- Job: keep a battery cell from rattling under its clamp in a small floor-cleaning robot.
- Datum: the cell's axis, which lies level.
- Cell: round, 18.8 mm across in its sleeve, 46 g, resting in saddles below.
- Clamp: its flat underside lies 10.8 mm above the axis. It is 14 mm wide along the cell and is screwed to two bosses 12.8 mm to each side, which leave 20 mm free between them.
- The part stays with the clamp when the cell is changed.
- Loads: the cell's weight when the robot is turned over, and knocks against furniture.
- Environment: dry, indoors, next to a cell that warms up in use.
- Quantity: 100,000 a year.

The gap between the top of the cell and the clamp is 10.8 − 9.4 = 1.4 mm. A 2 mm foam fills it and is pressed in by 0.6 mm, or 30%, at the crest. That takes up the spread of the sleeve's diameter without squeezing the cell hard.

The pad is a 12 mm square. It leaves 1 mm of clamp on either side along the cell and stays well clear of both bosses. Being square, it can be stuck on either way round. The corners have a 1 mm radius.

It is die cut from self-adhesive foam sheet, which needs only a simple knife and no separate glue. The adhesive face goes on the clamp, so the pad comes away with it.

The model, in build123d:

```python
"""Cell pad, drawn before it is pressed in. z = 0 is the face toward the cell, 8.8 mm above the cell's axis; the face at z = 2 sticks to the clamp. x runs along the cell."""

from build123d import *

DRAFT = 1
PAD_T = 2
PAD_W = 12


def rect(x0, x1, y0, y1, r=0, grow=0):
    with BuildSketch() as s:
        with Locations(((x0 + x1) / 2, (y0 + y1) / 2)):
            Rectangle(abs(x1 - x0) + 2 * grow, abs(y1 - y0) + 2 * grow)
        if r:
            fillet(s.vertices(), r + grow)
    return s.sketch


def pad(sketch, z0, z1, draft=DRAFT, mode=Mode.ADD):
    """Extrudes a sketch from its root at z0 up or down to z1; it narrows by the draft."""
    prism = extrude(sketch, amount=abs(z1 - z0), dir=(0, 0, 1), taper=draft, mode=Mode.PRIVATE)
    add(Pos(0, 0, z0) * (prism if z1 > z0 else prism.mirror(Plane.XY)), mode=mode)


with BuildPart() as p:
    pad(rect(-PAD_W / 2, PAD_W / 2, -PAD_W / 2, PAD_W / 2, 1), 0, PAD_T, 0)

result = p.part
```
